The plastic shroud over a cargo cart's base needs a fixed point under its nose, carried by the frame's front cross run, a 30 mm round steel tube. Taking the tube's axis as datum, the underside of the shroud's flat roof lies 91.2 mm above it, and an M5 screw comes down through the roof 7 mm behind it; the screw must find a thread, because nobody can reach a nut under the fitted shroud. A person may lean on the nose with 200 N, the floor is sometimes wet, and 300 are needed a year.

The part has to bridge 91 mm of height and offer a thread under the roof. A laser-cut strip of 4 mm S235, 18 mm wide and bent once, does both, and the mild steel welds to the tube.

The upright leg stands against the front of the tube and runs 9 mm below its axis, which leaves room for weld on both sides of the contact line. The top leg is 35 mm long and lies flat under the roof. Its 6.4 mm hole takes an M5 self-clinching nut, pressed in from below so that the screw pulls it tighter.

The screw sits 24 mm behind the middle of the upright leg. A load of 200 N therefore bends that leg with 4.8 N m, and 18 x 4² / 6 = 48 mm³ gives 100 MPa, under half of yield. The inner bend radius equals the thickness.

CAD program (build123d, mm):

```python
"""Shroud stay. The origin is the outer corner of its bend."""

from build123d import *

CLINCH = {4: (5.4, 7.9, 2), 5: (6.4, 8.7, 2), 6: (8.7, 11, 4)}  # self-clinching nuts: hole, body, height
TUBE_D = 30
TUBE_X = 56
STAY_W, STAY_T, STAY_L, STAY_SCREW_X, STAY_Z = 18, 4, 35, 63, 203
SHROUD_WALL = 2.8
SHROUD_TOP_Z = 306


def rod(d, z0, z1, at=(0, 0)):
    return Solid.make_cylinder(d / 2, abs(z1 - z0), Plane((*at[:2], min(z0, z1))))


STAY_X, STAY_H = TUBE_X - TUBE_D / 2 - STAY_T, SHROUD_TOP_Z - SHROUD_WALL - STAY_Z

with BuildPart() as stay:
    with BuildSketch(Plane.XZ) as side:
        Polygon((0, 0), (0, -STAY_H), (STAY_T, -STAY_H), (STAY_T, -STAY_T), (STAY_L, -STAY_T), (STAY_L, 0), align=None)
        fillet(side.vertices().sort_by_distance((0, 0, 0))[0], 2 * STAY_T)
        fillet(side.vertices().sort_by_distance((STAY_T, -STAY_T, 0))[0], STAY_T)
    extrude(amount=STAY_W / 2, both=True)
    add(rod(CLINCH[5][0], -STAY_T, 0, (STAY_SCREW_X - STAY_X, 0)), mode=Mode.SUBTRACT)

result = stay.part
```
